We need the hollow motor shaft of a robot's elbow, 600 a year. Zero is the brake-side face of the front bearing, positive toward the brake.

- Reducer cam: -27 to -19, 28 mm bore with flats 26.54 mm apart.
- Lip seal on 30 mm: -13.5 to -9.5.
- Snap ring type SW for a 30 mm shaft, 1.5 mm thick, in a groove of 29.2 mm diameter: -8.5 to -7.
- Front bearing 30 × 42 × 7: -7 to 0. It alone locates the shaft.
- Rotor, bonded, 32 mm bore: 7.5 to 25.5.
- Rear bearing 30 × 37 × 4: 32 to 36.
- Brake disc, 28 mm bore, flats 26.54 mm apart: 40.6 to 43.1.
- Encoder hub: centred on 28 mm, stops at 47, M26 × 0.5 thread up to 50.5. Another bearing starts at 51.

A 22 mm tube stands inside, nearly still. The shaft turns at 3030 rpm with up to 1.4 Nm and about 105 N of thrust either way. To unscrew the hub, a technician can reach only the shaft's end.

The diameters come from the tube inside and the bearings outside. Torque hardly matters: 1.4 Nm gives under 1 MPa of shear at the flats. What counts is wear under the seal and true journals, so the shaft is 42CrMo4, turned, hardened and ground.

The 23 mm bore clears the tube by 0.5 mm. A 34 mm collar from 0 to 7.5 stops the front bearing on one side, and a groove for the snap ring holds it on the other, so thrust is taken both ways. Both journals are 30.01 mm for a light press.

The rotor's seat is 31.94 mm, which leaves room for adhesive, and its end is the rear bearing's shoulder. Flats 26.5 mm apart at both ends drive the cam and the brake disc without keys, which the thin wall could not take.

The nose has the M26 × 0.5 thread, with a relief behind it so that the hub seats squarely. Four slots in the end face, 2.5 mm wide, let a tube key hold the shaft.

The model, in CadQuery:

```python
"""Elbow motor shaft. z runs toward the brake; the brief's zero lies at z = -33."""

from math import dist
import cadquery as cq

SLIP = 0.04
BEARING_PRESS = 0.01
GLUE = 0.06
CAM_PRESS = 0.03
EDGE = 0.3  # chamfer on thin walls
RUN_GAP = 0.5  # between faces that turn past each other
FINE_PITCH = 0.5  # of the encoder hubs
SPIGOT = 5  # length of the centring spigots on tubes and nose rings
WAVE_SPRING = 1
BEARING_LIP = 1.5
RETAINER = 1.5
SNAP_PLAY = 0.1
CAM_FROM = 3
CAM_WIDTH = 8
PILOT = 1.5
DISH = 4
SHAFT_NOSE = 3.5
KEY_SLOT = (2.5, 1.2)


class Train:
    """Shafts, bearings and encoder, in two sizes"""

    shaft_bore = 23
    stub = 28  # both ends of the motor shaft
    flats = 26.5
    nose = 26  # its thread for the motor hub
    front_bearing = (30, 42, 7)  # bore, outside, width
    rear_bearing = (30, 37, 4)
    tail_bearing = (25, 32, 4)
    snap_ring = (29.2, 1.5, 2.3)  # type SW: groove, thickness, radial width

    journal = front_bearing[0]
    rotor_bore = journal + 2


class Deck:
    """Brake, carrier and drive board behind the motor"""

    brake_height = 14


class Size:
    """One size of joint. z runs along the barrel toward the cap, x along the branch; they cross at the origin."""

    train = Train
    deck = Deck
    seam = -74  # z of the turning seam
    ring = 6  # width of the nose ring
    gear_length = 26
    adapter = 4
    stack = 18
    end_turns = 5

    nose = seam + ring
    gear_front = nose + SPIGOT
    gear_back = gear_front + gear_length
    casing_front = gear_back + adapter
    adapter_back = casing_front + PILOT
    front_shoulder = adapter_back - RETAINER
    front_bearing = front_shoulder - train.front_bearing[2]
    snap_ring = front_bearing - train.snap_ring[1]
    stack_front = adapter_back + 1 + end_turns
    stack_back = stack_front + stack
    rear_bearing = stack_back + end_turns + 1.5
    spring = rear_bearing + train.rear_bearing[2]
    brake = spring + WAVE_SPRING + BEARING_LIP
    code = brake + deck.brake_height + 6.5


ON_BASE = (True, True, False)


def outline(*corners):
    """Corners (diameter, z) or (diameter, z, chamfer) of a turned section, as points (radius, z)."""
    plain, points = [(c[0] / 2, c[1]) for c in corners], []
    for k, (corner, here) in enumerate(zip(corners, plain)):
        if len(corner) == 2:
            points.append(here)
            continue
        for other in (plain[k - 1], plain[(k + 1) % len(plain)]):
            share = corner[2] / dist(here, other)
            points.append(tuple(a + (b - a) * share for a, b in zip(here, other)))
    return points


def turn(points):
    return cq.Workplane("XZ").polyline(points).close().revolve(360, (0, 0), (0, 1))


def barrel(d, start, end, bore):
    return cq.Workplane("XY", origin=(0, 0, start)).circle(d / 2).circle(bore / 2).extrude(end - start)


def tail_bearing(j):
    return j.code - DISH - j.train.tail_bearing[2]


def shaft_end(j):
    return tail_bearing(j) - RUN_GAP


def shaft_steps(j):
    """Diameter, from, to: cam seat, front journal, collar, rotor seat, rear journal, brake seat."""
    t, cam = j.train, j.gear_front + CAM_FROM
    sizes = (t.stub + CAM_PRESS, t.journal + BEARING_PRESS, t.journal + 4, t.rotor_bore - GLUE, t.journal + BEARING_PRESS, t.stub - SLIP)
    levels = (cam, cam + CAM_WIDTH, j.front_shoulder, j.stack_front, j.rear_bearing, j.brake + 1, shaft_end(j) - SHAFT_NOSE)
    return list(zip(sizes, levels, levels[1:]))


def shaft_relief(j):
    return j.train.nose - 1.3 * FINE_PITCH, shaft_end(j) - SHAFT_NOSE, shaft_end(j) - SHAFT_NOSE + 0.9


def snap_groove(j):
    return j.train.snap_ring[0], j.snap_ring, j.front_bearing + SNAP_PLAY


def shaft_outline(j):
    t, steps = j.train, shaft_steps(j)
    corners = [(t.shaft_bore, steps[0][1])]
    for k, (d, start, end) in enumerate(steps):
        corners += [(d, start, EDGE) if k < 2 else (d, start), (d, end, EDGE) if k > 2 else (d, end)]
    return outline(*corners, (t.nose, steps[-1][2]), (t.nose, shaft_end(j), EDGE), (t.shaft_bore, shaft_end(j)))


def key_slots(d, top):
    """Four slots in an end, for a tube key."""
    width, depth = KEY_SLOT
    plane = cq.Workplane("XY", origin=(0, 0, top - depth))
    return plane.box(d, width, depth, centered=ON_BASE).union(plane.box(width, d, depth, centered=ON_BASE))


j = Size

steps = shaft_steps(j)
part = turn(shaft_outline(j))
for root, start, end in (snap_groove(j), shaft_relief(j)):
    part = part.cut(barrel(j.train.rotor_bore, start, end, bore=root))
for d, start, end in (steps[0], steps[-1]):
    flats = (
        cq.Workplane("XY", origin=(0, 0, start))
        .polarArray(j.train.flats / 2 + 2, 90, 360, 2)
        .rect(4, d)
        .extrude(end - start)
    )
    part = part.cut(flats)
part = part.cut(key_slots(j.train.stub, shaft_end(j)))

result = part
```
